The moving jaw of a mitre vise must lie flat on tube or bar at any angle between square and 45°. Datum: the centre of the round thrust piece that pushes it, at table level.

- Thrust piece: 38 mm diameter at 17.5 mm height, tapering 1.5° downwards, with its back cut flat 15 mm behind the centre. Its underside is 4.5 mm above the table, and a 23 mm spigot reaches from there to the table.
- Thrust: 1,500 N towards the work, 11 mm above the table. The same piece must be able to draw the jaw back.
- A cutting disc passes 43 mm to one side; the work should be held as close to it as possible.
- At full opening a fixed block stands 15 mm behind the centre.
- Hot sparks and filings. Annual quantity: 20,000.

Swivelling without a separate hinge is possible if the jaw wraps round the thrust piece. A 4 mm plate with a 23.4 mm hole lies under it, round the spigot. A hollow saddle, 24 mm wide, bears on its front over nearly the whole height, with the same 1.5° taper. The saddle takes the 1,500 N, and the ring in the plate only has to draw the jaw back.

The gripping wall is 18 mm high and 4 mm thick, with two gussets behind it. It reaches 40.5 mm towards the disc, leaving 2.5 mm, and 21 mm the other way. This overhang supports the work near the cut, but the jaw holds only work that reaches back past the centre, 43 mm from the disc. Any shorter piece tries to turn the jaw, most of all at the very tip, and after 7° the tip touches the disc. Such a piece must not be cut without packing of the same thickness at the jaw's other end.

The plate's back is cut to a 14.7 mm radius over the 45° of swivel, so it clears the block at every angle.

The jaw is die cast in A380. A slide forms the face without draft, so it stands square to the table.

CAD program (CadQuery, mm):

```python
"""Jaw."""

from math import acos, cos, degrees, radians, sin, tan
import cadquery as cq

DRAFT = 2
PLATE = 4
THRUST_R = 19
THRUST_H = 15
SPIGOT_R = 11.5
THRUST_DRAFT = 1.5
SADDLE_W = 24
THRUST_TOP = PLATE + THRUST_H
THRUST_SPLIT = THRUST_TOP - 1.5
JAW_FACE = -23.3
JAW_H = 18
JAW_NEAR = -21
JAW_FAR = 40.5
JAW_R = 20
JAW_BACK, MITRE = 14.7, 45  # from square to a full mitre the jaw's back stays under the thrust piece, clear of the block


def polar(radius, angle):
    return radius * cos(radians(angle)), radius * sin(radians(angle))


def rounded(length, width, radius):
    return cq.Sketch().rect(length, width).vertices().fillet(radius)


def flared(radius, height, angle, z=0):
    """A round cutter that widens upwards by the draft angle."""
    top = radius + height * tan(radians(angle))
    return cq.Workplane(obj=cq.Solid.makeCone(radius, top, height, cq.Vector(0, 0, z)))


def jaw_wall(face, back, near, far, height, gussets):
    """An upright wall about x = face, and gussets (y, depth) on its back, which is the +x (1) or -x (-1) side."""
    wall = (
        cq.Workplane(origin=(face, (near + far) / 2, 0))
        .placeSketch(rounded(2 * PLATE, far - near, 1.2))
        .extrude(height, taper=1.5)
        .faces(">Z").edges().fillet(0.6)
    )
    for y, depth in gussets:
        gusset = (
            cq.Workplane(origin=(face + back * depth / 2, y, 0))
            .rect(depth, 4)
            .workplane(offset=height - 0.6)
            .center(-back * 0.3 * depth / 2, 0)
            .rect(0.7 * depth, 3)
            .loft(ruled=True)
        )
        wall = wall.union(gusset)
    return wall


ends = [(JAW_FACE + 3, JAW_NEAR + 0.5), (JAW_FACE + 3, JAW_FAR - 1)]
flat = degrees(acos(JAW_BACK / JAW_R))
corners = [polar(JAW_R, angle) for angle in (-MITRE - flat, flat)]
back = [polar(JAW_BACK, angle) for angle in (-MITRE, 0)]

plan = (
    cq.Sketch()
    .segment(back[1], corners[1])
    .segment(corners[1], ends[1])
    .segment(ends[1], (ends[1][0] - 5, ends[1][1]))
    .segment((ends[1][0] - 5, ends[1][1]), (ends[0][0] - 5, ends[0][1]))
    .segment((ends[0][0] - 5, ends[0][1]), ends[0])
    .segment(ends[0], corners[0])
    .segment(corners[0], back[0])
    .arc(back[0], polar(JAW_BACK, -MITRE / 2), back[1])
    .assemble()
    .vertices(
        cq.selectors.NearestToPointSelector((*corners[0], 0))
        + cq.selectors.NearestToPointSelector((*corners[1], 0))
    )
    .fillet(5)
)
jaw = (
    cq.Workplane()
    .placeSketch(plan)
    .extrude(PLATE, taper=DRAFT)
    .faces(">Z").edges().fillet(0.7)
)
jaw = jaw.union(jaw_wall(JAW_FACE, 1, JAW_NEAR, JAW_FAR, JAW_H, [(-17, 9), (17, 9)]))
jaw = jaw.cut(cq.Workplane("YZ", origin=(JAW_FACE, 0, 0)).rect(200, 200).extrude(-10))

# a saddle bears on the thrust piece over its whole height, so that the ring only draws the jaw back
saddle = (
    cq.Workplane(origin=(-THRUST_R - 0.5, 0, 0))
    .placeSketch(rounded(5, SADDLE_W, 1.2))
    .extrude(JAW_H - 1, taper=1.5)
)
jaw = jaw.union(saddle)

thrust_r = THRUST_R + 0.05 - (THRUST_SPLIT - PLATE) * tan(radians(THRUST_DRAFT))
jaw = jaw.cut(flared(thrust_r, JAW_H, THRUST_DRAFT, PLATE))
jaw = jaw.cut(flared(SPIGOT_R + 0.2, PLATE, 3))

result = jaw
```
